- Keeps a vessel-carrying roller at its place between two bearings, one of these at each end.
- Distances are from the roller's middle.
- The roller's steel core ends at 60 mm. The bearing, a sealed spherical roller bearing BS2-2210-2RS, starts at 66. Its inner ring has a flat face out to some 58 mm diameter; beyond that lies the seal, which doesn't turn.
- The shaft through both is 54.98 mm there.
- Around the shaft, the fixed housing has a 90 mm bore, or 78 mm at four of the sixteen places.
- It turns with shaft and roller at under 2 rpm.
- A creeping vessel pushes the roller sideways with about 4 kN, and the bearing is pressed on against this piece.
- 480 a year.

A plain ring is enough, since it only passes a push from the core to the inner ring. It is turned from hollow bar in C45, whose faces don't bruise when the bearing is pressed home.

The gap makes it 6 mm long. The bore is 55.1 mm, 0.12 over the shaft, so it slides on by hand and still sits central.

The bearing's seal limits the outside. At 64 mm it would stand 3 mm past the edge of the inner ring's flat face, where the ring can rub the seal. So it is 58 mm, with a wall of 1.45 mm, and at least 10 mm from the fixed housing. The edges are chamfered only 0.2 mm, since 0.6 would leave just 44 mm² of flat end. Between the chamfers its end has some 190 mm², so 4 kN give 21 MPa at the bearing. The core's bore is chamfered to 56.2 mm and has a 16 mm keyway, so there only some 114 mm² touch, and 4 kN give 35 MPa. Both are little for C45 and for the core's S355.

CAD program (FreeCAD, mm):

```python
"""Roller spacer."""

import FreeCAD as App
import Part
from FreeCAD import Vector

ROLLER_W = 120
BEARING_Y = 66
SHAFT_D = 55

start = ROLLER_W / 2
length = BEARING_Y - start

# no wider than the inner ring's flat face: beyond that lies the fixed seal
spacer = Part.makeCylinder(58 / 2, length, Vector(0, 0, start))
bore = Part.makeCylinder((SHAFT_D + 0.1) / 2, length + 2, Vector(0, 0, start - 1))
spacer = spacer.cut(bore)
spacer = spacer.makeChamfer(0.2, [e for e in spacer.Edges if isinstance(e.Curve, Part.Circle)])

result = spacer
Part.show(result)
```
